A hand sprayer's pump needs a smooth cover, whose tail rests on the web of the user's thumb. Sizes are in mm from the neck's axis at the gasket's top; "ahead" is toward the nozzle.

- It slides on from behind and closes against a front plate: rear face 41.5 ahead, 33.5 to 50 up, 22.5 wide at 34.5 up, 18.1 at the top. Lugs 16.8 wide behind the plate centre it.
- Two wings on the pump, 13.6 wide overall, underside 42 up at the neck's axis and falling 0.6° toward the nozzle, run from 16 ahead to 4.5 behind.
- A downward hook, 8 wide, has its front face 16.1 behind and its tip 9.6 up.
- Inside: cylinder Ø16.4, axis 25 up, and frames 17 wide at 31 up. Above, a barrel, axis 42.5 up, narrows from Ø8.6 at the plate to Ø8 at 5.7 behind. A web 1.5 thick carries the roof; its top falls from 48.5 up at the plate to 47.5 at 2.8 ahead.
- Openings: stem Ø20, up to 12.5; trigger 14.6 wide, swinging up from below.
- Pull: a full bottle swung at 3 g, 17 N rearward.
- Wet hands, cleaner. 5 million a year.

This is a visible shell that must click on without screws, so it is injection moulded in PP with a 1.4 mm wall. The mould parts along a crease in the flanks, which carries a 0.4 mm step; below it the flanks are only 1.0 mm thick. The inside narrows toward the tail, so one slide draws out through the open front.

The shell runs from the front plate to 43 mm behind the neck's axis. It tapers from 22.5 mm wide to 5 mm, and its underside rises behind the stem to make room for the thumb's web.

Two rails inside close under the pump's wings and hold the roof down. The floor has a window 8.4 mm wide for the hook. The window's front edge is raked 15° like the hook, so a rearward pull draws the hook deeper. I estimate that it takes at least 60 N to free it, against 17 N; samples must confirm this.

The lower edge is cut away for the trigger's swing and clears the stem by 0.2 mm.

CAD program (CadQuery, mm):

```python
"""Shroud."""

import cadquery as cq
from math import hypot, radians, tan, tanh

WALL = 1.2
DRAFT, CORE_DRAFT = 1, 0.6  # of walls and of long cores
PLAY = 0.2
STEM_R = 10
STEM_Z = 12.5
BARREL_Z, PLATE_X, PLATE_T, CHIN_Z = 42.5, -43, 1.5, 33.5
WING_X = -20
WING_HALF = 6.8
WING_T = 1
LATCH_X = 16.5
LATCH_Z = 11
LATCH_L = 2.5
LATCH_W = 8
LATCH_RAKE = 15
SHROUD = [(PLATE_X + PLATE_T, 50, 34.5, 1, 22.5), (-2, 49, 31, 4, 21), (8, 47.5, 30, 6, 20.5), (16, 44.5, 29, 9, 20),
          (23, 41, 28, 15.5, 18.5), (30, 37, 27, 18.5, 16), (37, 31, 25.5, 20.5, 12), (43, 24.5, 24, 22.5, 5)]
SKIRT = [(PLATE_X, CHIN_Z), (-33, 32.5), (-6, 14.5), (-5, STEM_Z + PLAY), (STEM_R + PLAY, STEM_Z + PLAY)]  # lower edge
SHROUD_FLOOR, SHROUD_ROUND, SWELL_R = 9.5, 3.5, 9.6
CREASE_STEP, UPPER_LEAN, LOWER_LEAN = 0.4, 8, 4
SHROUD_WALL, RAIL_Y, RAIL_T = 1.4, 5.3, 0.8
CAP_W = 17.5


def taper(length, angle=DRAFT):
    return length * tan(radians(angle))


def both_sides(side):
    return [(y, z) for y, z in side] + [(-y, z) for y, z in side[::-1]]


def faired(rows, count):
    """Rows at even steps, on smooth curves that pass through the given ones and never overshoot."""
    rates = [[(v - u) / (b[0] - a[0]) for u, v in zip(a, b)] for a, b in zip(rows, rows[1:])]
    slopes = [rates[0], *([2 * p * q / (p + q) if p * q > 0 else 0 for p, q in zip(a, b)] for a, b in zip(rates, rates[1:])), rates[-1]]
    for i in range(count):
        at = rows[0][0] + (rows[-1][0] - rows[0][0]) * i / (count - 1)
        k = sum(row[0] < at for row in rows[1:-1])
        span = rows[k + 1][0] - rows[k][0]
        t = (at - rows[k][0]) / span
        yield [a + (b - a) * t * t * (3 - 2 * t) + span * t * (1 - t) * (p * (1 - t) - q * t)
               for a, b, p, q in zip(rows[k], rows[k + 1], slopes[k], slopes[k + 1])]


def shroud_section(x, top, crease, bottom, width, inset=0):
    """Across the shroud: flanks that lean in from the crease, which is stepped on the outside."""
    half, step = width / 2, 0 if inset else CREASE_STEP
    side = [(half - step - taper(crease - bottom, LOWER_LEAN), bottom), (half, crease), (half - taper(top - crease, UPPER_LEAN), top)]
    if step:
        side.insert(1, (half - step, crease - step))
    points = both_sides(side)

    def corner(height):  # the corners tighten toward the tail
        return (SHROUD_ROUND - inset) * tanh(0.7 * height / SHROUD_ROUND)

    section = (
        cq.Sketch()
        .polygon([*points, points[0]])
        .vertices(">Y").fillet(corner(top - crease)).reset()
        .vertices("<Y").fillet(corner(crease - step - bottom)).reset()
    )
    return section.moved(cq.Location(cq.Plane.named("YZ", (x, 0, 0))))


def shroud_form(inset=0):
    """The solid that lies an inset inside the shroud's skin."""
    rows, inward = list(faired(SHROUD, 36)), (0, -inset, 0, inset, -2 * inset)
    if inset:
        rows = [[u + shift * hypot(1, (v - u) / (b[0] - a[0])) for u, v, shift in zip(a, b, inward)] for a, b in zip(rows, rows[1:])]
    wires = [face.outerWire() for row in rows for face in shroud_section(*row, inset)]
    above_floor = cq.Workplane(origin=(0, 0, SHROUD_FLOOR + inset)).box(200, 100, 100, centered=(True, True, False))
    return cq.Workplane(obj=cq.Solid.makeLoft(wires)).intersect(above_floor)


def latch_window():
    """Its front edge is raked like the latch's hook."""
    front, back, low, high = LATCH_X - 2 * PLAY, LATCH_X + LATCH_L + 2 * PLAY, SHROUD_FLOOR - WALL, LATCH_Z + 3 * SHROUD_WALL
    return (
        cq.Workplane("XZ")
        .polyline([*[(front + taper(z - LATCH_Z, LATCH_RAKE), z) for z in (high, low)], (back, low), (back, high)])
        .close()
        .extrude(LATCH_W / 2 + PLAY, both=True)
    )


# swell over the stem
swell = (
    cq.Workplane("XZ")
    .polyline([(0, STEM_Z + PLAY), (SWELL_R, STEM_Z + PLAY), (SWELL_R + PLAY, CHIN_Z), (0, CHIN_Z)])
    .close()
    .revolve(360, (0, 0, 0), (0, 1, 0))
)

# rails
rail_top = BARREL_Z - WING_T / 2 + taper(WING_X, CORE_DRAFT)
rail_l = SHROUD[-1][0]
rail_growth = 2 * taper(rail_l, CORE_DRAFT)
rails = (
    cq.Workplane("YZ", origin=(WING_X, RAIL_Y + WING_HALF / 2, rail_top - RAIL_T / 2))
    .rect(WING_HALF, RAIL_T)
    .workplane(offset=rail_l)
    .rect(WING_HALF + rail_growth, RAIL_T + rail_growth)
    .loft(ruled=True)
    .mirror("XZ", union=True)
)

# opening for trigger and stem
opening = (
    cq.Workplane("XZ")
    .polyline([*SKIRT, (SKIRT[-1][0], 0), (PLATE_X, 0)])
    .close()
    .extrude(CAP_W, both=True)
)

result = (
    shroud_form()
    .union(swell)
    .cut(shroud_form(SHROUD_WALL).cut(rails))
    .cut(opening)
    .cut(latch_window())
)
```
